A fighting robot slides on small feet wherever its wheels don't carry it. Five are needed a year.

- Each foot sits under a steel tube 20 mm wide whose underside is 5 mm above the floor.
- The tube has an M4 rivet nut, flush with its underside, at the middle of the foot. The nut's thread starts 6 mm above the underside and is 4.5 mm long.
- The floor is steel plate with joints that a sharp edge could catch.
- The worst-placed feet take 2.3 kN each when the weapon fires.
- Nothing may stand out below the sliding face.
- Worn feet are changed with one hand tool.

Acetal slides well on steel, and it turns cleanly from round bar, which suits five pieces. The foot is a disc 40 mm across and 5 mm thick, filling the height under the tube.

About 1,000 mm² of its face touches the floor, so 2.3 kN presses with 2.3 MPa, which is little for acetal. A 1.5 mm chamfer round the lower edge lets it ride over floor joints from any direction.

One countersunk M4 screw, 16 mm long, holds it. It reaches 11.2 mm into the nut, and so through the whole thread; a 10 mm screw would not reach the thread at all. The countersink is 9.4 mm wide at the face, so the screw's head lies 0.2 mm deep. That is also all the wear the foot can take before the head touches, a limit that comes with so thin a foot. Behind the countersink the hole is 4.5 mm.

CAD program (CadQuery, mm):

```python
"""Skid."""

import cadquery as cq

SKID_D, SKID_T = 40, 5
CLEAR = {3: 3.4, 4: 4.5, 5: 5.5, 6: 6.6, 8: 9}  # ISO 273 medium


def half_section(points):
    """Half the section of a round piece, from (diameter, z) corners."""
    return cq.Workplane("XZ").polyline([(d / 2, z) for d, z in points]).close()


SKID_EDGE, SKID_SINK = 1.5, 9.4

skid = half_section(
    [
        (SKID_SINK, 0),
        (SKID_D - 2 * SKID_EDGE, 0),
        (SKID_D, SKID_EDGE),
        (SKID_D, SKID_T),
        (CLEAR[4], SKID_T),
        (CLEAR[4], (SKID_SINK - CLEAR[4]) / 2),
    ]
).revolve(360, (0, 0, 0), (0, 1, 0))

result = skid
```
